The figure's shoulder is a steel ball of Ø30, gripped between two equal friction cups in an aluminium barrel. Staff pose the arm by hand and it must stay there.

Measure from the ball's centre, along the barrel's axis. The bore is Ø41. One cup backs on the barrel's floor, the other on a spring-loaded seat, both 11 mm from the centre. The springs press with 580 N. The ball's Ø12 stem leaves through one cup and leans up to 34° off the axis. Three Ø3 dowels run along the bore on a 17.8 mm radius, 120° apart, and must keep both cups from turning.

The pair has to hold 5.5 N·m about the axis, dry, with some reserve for wear, and the cups must be able to close up as they wear. Sixteen cups a year.

Dry friction against steel, with steady grip, suggests phenolic laminate, at a coefficient of about 0.2. Ball seat and rim are turned in one chucking so that they run true.

The ball touches only a band between 4 and 7.3 mm from its centre. So near the equator it wedges: 580 N × 15 ÷ 5.65 gives 1,540 N on each cup. Two cups at a radius of 13.9 mm then hold 8.6 N·m, at only about 5 MPa.

Behind the band the mouth flares to Ø30.4. The stem, at 34°, needs 14.7 mm of radius at the back face and finds 15.2.

The front faces stand 8 mm apart, so wear can close them freely. The rim is Ø40.8, which lets the cup follow the springs, and three Ø3.2 holes slide on the dowels.

CAD program (OpenSCAD, mm):

```openscad
// Socket cup.

$fn = 96;

eps = 0.01;
GAP = 0.3;  // chamfer on both edges of the rim
BALL = 30;
SOCKET = 41;
CUP_FACE = 4;
CUP_BACK = 11;
CUP_LIP = 7.3;
CUP_MOUTH = 30.4;
CUP_PLAY = 0.2;
KEY_WAY = 3.2;
KEY_R = 17.8;
CUP_KEYS = [90, 210, 330];  // degrees from -y toward +x

r = BALL / 2;
out = (SOCKET - CUP_PLAY) / 2;

// Points on a circle about the origin, from angle a to angle b.
function arc(r, a, b, steps = 12) =
    [for (i = [0:steps]) let (t = a + (b - a) * i / steps) r * [cos(t), sin(t)]];

module cup_profile() {
    polygon(concat(
        [
            [out - GAP, CUP_FACE],
            [out, CUP_FACE + GAP],
            [out, CUP_BACK - GAP],
            [out - GAP, CUP_BACK],
            [CUP_MOUTH / 2, CUP_BACK]
        ],
        arc(r, asin(CUP_LIP / r), asin(CUP_FACE / r))
    ));
}

module keys() {
    for (a = CUP_KEYS)
        rotate(a - 90)
            translate([KEY_R, 0, CUP_FACE - eps])
                cylinder(d = KEY_WAY, h = CUP_BACK - CUP_FACE + 2 * eps);
}

difference() {
    rotate_extrude() cup_profile();
    keys();
}
```
